Work for a vacuum furnace stands in a round cage that is lifted in and out by hand. Design the cage's floor.

- The cage is rolled 310 stainless sheet with a bore of 200.4 mm. The floor is welded into its foot, flush with the lower edge.
- During a run the floor lies on the flat bottom of the chamber, at up to 800 °C in vacuum or argon.
- When the cage is lifted cold, the floor alone carries 10 kg of work, held at its rim.
- A loose shelf may stand on it, on six 6 mm legs at a radius of 92 mm, every 60°.
- Gas must not be trapped under the floor, and heat should reach the work from below.

The work is tall, so thickness costs useful height. One per furnace: 60 a year.

The cage is 310, so the floor is too: it survives 800 °C, welds to the cage and expands with it. A laser-cut disc needs no further shaping.

The diameter is 200.2 mm, 0.1 mm short of the cage all round for the weld. Because the chamber's bottom supports it when hot, it only has to be strong when cold, and 2 mm is enough. Spread evenly, 10 kg gives a solid disc 1.24 × 0.0031 × (100/2)² = 10 MPa. Gathered on 40 mm in the middle, it gives about 36 MPa. Even if the holes tripled that, it would reach 108 MPa, little more than half the yield of about 205 MPa.

Eighteen holes of 20 mm let gas out and heat through, six on a radius of 30 mm and twelve on 66 mm. At least 10 mm of metal remains between holes. The outer row ends at 76 mm, so the shelf's legs, which begin at 89 mm, stand on solid sheet.

CAD program (OpenSCAD, mm):

```openscad
// Rack floor. It lies on the retort's bottom, which keeps it from sagging when hot

$fn = 96;

WELD_PLAY = 0.2;
RACK_D = 202;
CAGE_T = 0.8;
CAGE_BORE = RACK_D - 2 * CAGE_T;
SHELF_T = 2;
SHELF_HOLE = 20;
SHELF_HOLE_RINGS = [[30, 6], [66, 12]];  // [radius, count]

// Its holes pass gas and heat
module perforated_disc(d) {
    difference() {
        circle(d = d, $fn = 360);
        for (ring = SHELF_HOLE_RINGS, i = [0 : ring[1] - 1])
            rotate((i + 0.5) * 360 / ring[1])
                translate([ring[0], 0])
                    circle(d = SHELF_HOLE);
    }
}

linear_extrude(SHELF_T)
    perforated_disc(CAGE_BORE - WELD_PLAY);
```
